On each side of the robot, one bar ties the inner frame plate to a bearing bracket and an outer plate, and also stops the rear suspension arm. Two per robot make 300 a year.

Datum is the outer face of the inner plate. That plate is 6 mm thick. The bracket starts at 128 mm and is 23 mm thick; the outer plate follows at once, 5 mm thick. All three have 12 mm located holes in line, and the bar must position them to each other. Both ends can be reached with a spanner.

A steel finger, 12 mm wide, lands on the bare bar with its middle at 14 mm, with up to 4 kN. From 37 to 127 mm the bar carries a rubber sleeve with a wall of 5 mm, which may be no more than 32 mm across. Expect wet dirt.

The bar is a spacer, a dowel and an anvil at once, so I turn it in one piece from free-cutting bright bar and zinc plate it.

- The body is 20 mm across and 128 mm long. With the rubber on it comes to about 30 mm. The finger's blow gives 4000 × 14 × 114 / 128 = 50 N m, or 64 MPa at the drilled section.
- Spigots of 11.95 mm fit the located holes, so the side load goes through them and the screws only clamp. The inner one takes 3.6 kN, 58 MPa in shear over the ring outside its thread.
- The inner spigot is 4 mm long in a 6 mm plate. The outer one is 27 mm long, through the bracket and 4 mm into the outer plate. Both end short of the far face, so that the screws pull the plates against the shoulders.

Each end has an M8 thread.

CAD program (CadQuery, mm):

```python
"""Bracket spacer."""

import math
import cadquery as cq

TRACK_Y = 268
HULL_Y = 180
INNER_T, SIDE_T = 6, 5
HULL_LANE = HULL_Y - TRACK_Y
INNER_LANE = HULL_LANE + INNER_T
SIDE_LANE = 69
BRACKET_SPACER_D = 20
RUNNING = 0.05
PIN_D = 12
BRACKET_LANE = 46
PITCH = {3: 0.5, 4: 0.7, 5: 0.8, 6: 1, 8: 1.25, 10: 1.5, 12: 1.75}
TAP_DRILL = {3: 2.5, 4: 3.3, 5: 4.2, 6: 5, 8: 6.8, 10: 8.5}
TAPPED = {5: 13, 6: 14, 8: 16, 10: 23}  # depth of full thread in the ends of pins and shafts


def half_section(*points):
    """Half of a turned piece's section, from (radius, z) corners."""
    return cq.Workplane("XZ").polyline(points).close()


def drilled_depth(size, thread=None):
    return (thread or TAPPED[size]) + 3 * PITCH[size]


def blind_hole(d, length, drill, depth):
    """A tapped or reamed hole below the origin, with the drilled hole under it and the drill's point."""
    core = drill / 2
    section = half_section((0, 0), (d / 2, 0), (d / 2, -length), (core, -length), (core, -depth), (0, -depth - core / math.tan(math.radians(59))))
    return section.revolve(360, (0, 0), (0, 1))


def tapped_hole(size, thread=None):
    return blind_hole(size, thread or TAPPED[size], TAP_DRILL[size], drilled_depth(size, thread))


d = BRACKET_SPACER_D
length = BRACKET_LANE - INNER_LANE
first = INNER_T - 2
second = SIDE_LANE - BRACKET_LANE + SIDE_T - 1
threads = (8, 8)

r, spigot = d / 2, (PIN_D - RUNNING) / 2
pin = (
    half_section((0, -first), (spigot, -first), (spigot, 0), (r, 0), (r, length), (spigot, length), (spigot, length + second), (0, length + second))
    .revolve(360, (0, 0), (0, 1))
    .edges("%CIRCLE").edges(cq.selectors.RadiusNthSelector(-1)).chamfer(0.3)
    .faces("<Z or >Z").edges("%CIRCLE").chamfer(0.5)
)
pin = pin.cut(tapped_hole(threads[0]).rotate((0, 0, 0), (1, 0, 0), 180).translate((0, 0, -first)))
pin = pin.cut(tapped_hole(threads[1]).translate((0, 0, length + second)))

result = pin
```
